A small quadcopter carries its battery under the frame, and a camera under the battery. This part holds both. Datum: the frame's underside (z 0) at the craft's centre, nose toward −y, mm.

- Frame: a tray 26.3 wide, with pilot holes for 1.2 screws at (±15.6, ±10.6), driven from below. Two runners under it, 26 long at x ±10.4, reach down to z −0.3 and keep the cell from rising. A stop 20 wide cups the upper edge of the cell's nose and reaches down to z −2.3.
- Cell: 25 wide, 7.5 thick, 32 long, 9.5 g. Its underside is at z −8.1 and its nose at y −15, with 1.1 edge radius.
- The user slides the cell in from behind and pulls it out by hand, without tools. It must stay put in flight.
- Camera: up to 7 g, on an adhesive pad 24 × 22 centred at y −4, against a face at z −9.
- Dry and humid climates, 5 to 40 °C.
- As light as possible; 100,000 a year.

The cell has to pass a catch by hand, so the part needs a material that bends: unfilled nylon, injection moulded.

To save mass it is two hoops, 4.8 long with 0.7 side walls, joined by two rails and a floor strip 10 wide. The open sides are shut off in the mould by steel from below, so they need no slides. The inside is about 26.5 wide, which gives the 25 mm cell easy side play.

At the rear, two tongues 3.5 wide carry ridges 1.5 high. Their 60° faces let the tongues give to a firm pull. That force changes as nylon takes up water and must be tested dry and moist. At the front a low lip, hollowed to the cell's 1.1 radius, stops the nose at its lower edge, and the frame's stop takes the upper one. The lip is only 0.6 high; the frame's runners let the cell rise 0.3, so it can't ride over.

Four ears 0.9 thick take the screws. Short fences stand beside the tray with under 0.2 clearance a side, so the cage finds its place sideways before the screws go in; the screws set it fore and aft.

The part in build123d (millimetres):

```python
"""Cage. Takes a 752530 cell. Two hoops, a floor strip and two rails, screwed under the frame.
Heights here are from the floor the craft stands on: the frame's underside, z 0 in the brief, is at z 24 (DECK_Z)."""

import math
from build123d import *

DRAFT = 1
FINE_DRAFT = 0.6
LEAD_IN = 0.3
SLACK = 0.2  # half of it is left between cell and ridges; also the radius on the lip's top edges
CASE_CLEAR_D = 1.4
BOOM_H = 5
BOOM_Z = 27.5
CELL_L = 30
CELL_TAPE_L = 2
CELL_FRONT = -15
CELL_NOSE_R = 1.1
CELL_Z = 15.9
FRAME_SOCKET_WALL = 1
CAGE_SCREW_X = 15.6
CAGE_SCREW_Y = 10.6
DECK_Z = BOOM_Z - BOOM_H / 2 - FRAME_SOCKET_WALL
CAGE_W, CAGE_BOTTOM, CAGE_CORNER, CAGE_WALL = 28, 15, 1.3, 0.7
CAGE_L, HOOP_L, FLOOR_W, RAIL_H, FENCE_L, FENCE_H = 26.4, 4.8, 10, 1.2, 6, 0.8
CAGE_EAR_D, CAGE_EAR_T = 3, 0.9
LIP_W, LIP_H = 16, 0.6
TONGUE_X, TONGUE_W, TONGUE_END, RIDGE_H, RIDGE_TOP_L, RIDGE_ANGLE = 7, 3.5, 21.5, 1.5, 0.5, 60


def cage_windows():
    """The cage's open sides, between its hoops."""
    with BuildPart() as windows:
        with BuildSketch(Plane.XY.offset(DECK_Z - RAIL_H)):
            with Locations(*[(side * (CAGE_W + FLOOR_W) / 2, 0) for side in (1, -1)]):
                Rectangle(CAGE_W, CAGE_L - 2 * HOOP_L)
        extrude(amount=CAGE_BOTTOM + RAIL_H - DECK_Z, taper=-FINE_DRAFT)
    return windows.part


inner, cell_rear = CAGE_W / 2 - CAGE_WALL, CELL_FRONT + CELL_L + CELL_TAPE_L + SLACK / 2
with BuildPart() as cage:
    with BuildSketch(Plane.XY.offset(DECK_Z)):
        Rectangle(CAGE_W, CAGE_L)
    extrude(amount=CAGE_BOTTOM - DECK_Z, taper=FINE_DRAFT)
    fillet(cage.faces().sort_by(Axis.Z)[0].edges().filter_by(Axis.Y), CAGE_CORNER)
    with BuildSketch(Plane.XZ):
        with Locations((0, CELL_Z)):
            Trapezoid(2 * inner, DECK_Z - CELL_Z, 90 - FINE_DRAFT, rotation=180, align=(Align.CENTER, Align.MAX))
        fillet(vertices().group_by(Axis.Y)[0], CAGE_CORNER - CAGE_WALL)
    extrude(amount=CAGE_L, both=True, mode=Mode.SUBTRACT)
    add(cage_windows(), mode=Mode.SUBTRACT)
    with BuildSketch(*[Plane.YZ.offset(x) for x in (TONGUE_X, -TONGUE_X)]):  # the ridges on two tongues keep the cell in, and give to a firm pull
        crest, root = cell_rear + RIDGE_H / math.tan(math.radians(RIDGE_ANGLE)), CAGE_L / 2 - 1
        Polygon((root, CAGE_BOTTOM), (TONGUE_END, CAGE_BOTTOM), (TONGUE_END, CELL_Z - 0.2), (crest + RIDGE_TOP_L, CELL_Z + RIDGE_H), (crest, CELL_Z + RIDGE_H),
                (cell_rear, CELL_Z), (root, CELL_Z), align=None)
        fillet(vertices().group_by(Axis.Y)[-1], LEAD_IN)
    extrude(amount=TONGUE_W / 2, both=True)
    with BuildSketch(Plane.YZ):  # a low lip cups the lower edge of the cell's nose
        front, top, heel = CELL_FRONT - CAGE_WALL, CELL_Z + LIP_H, CELL_FRONT + CELL_NOSE_R
        Polygon((front, CAGE_BOTTOM), (-root, CAGE_BOTTOM), (-root, CELL_Z), (heel, CELL_Z), (heel, top), (front, top), align=None)
        with Locations((heel, CELL_Z + CELL_NOSE_R)):
            Circle(CELL_NOSE_R, mode=Mode.SUBTRACT)
        fillet(vertices().group_by(Axis.Y)[-1], SLACK)
    extrude(amount=LIP_W / 2, both=True)
    with BuildSketch(Plane.XY.offset(DECK_Z)):  # ears for the screws
        for side in (1, -1):
            for y in (CAGE_SCREW_Y, -CAGE_SCREW_Y):
                with Locations((side * (inner + CAGE_SCREW_X + CAGE_EAR_D / 2 + 0.1) / 2, y)):
                    RectangleRounded(CAGE_SCREW_X + CAGE_EAR_D / 2 - inner - 0.1, HOOP_L - 1, CAGE_EAR_D / 3)
        with GridLocations(2 * CAGE_SCREW_X, 2 * CAGE_SCREW_Y, 2, 2):
            Circle(CASE_CLEAR_D / 2, mode=Mode.SUBTRACT)
    extrude(amount=-CAGE_EAR_T)
    with BuildSketch(Plane.XY.offset(DECK_Z)):  # fences beside the tray locate the cage sideways
        with GridLocations(CAGE_W - CAGE_WALL, 0, 2, 1):
            Rectangle(CAGE_WALL - 0.05, FENCE_L)
    extrude(amount=FENCE_H, taper=5 * DRAFT)

result = cage.part
```
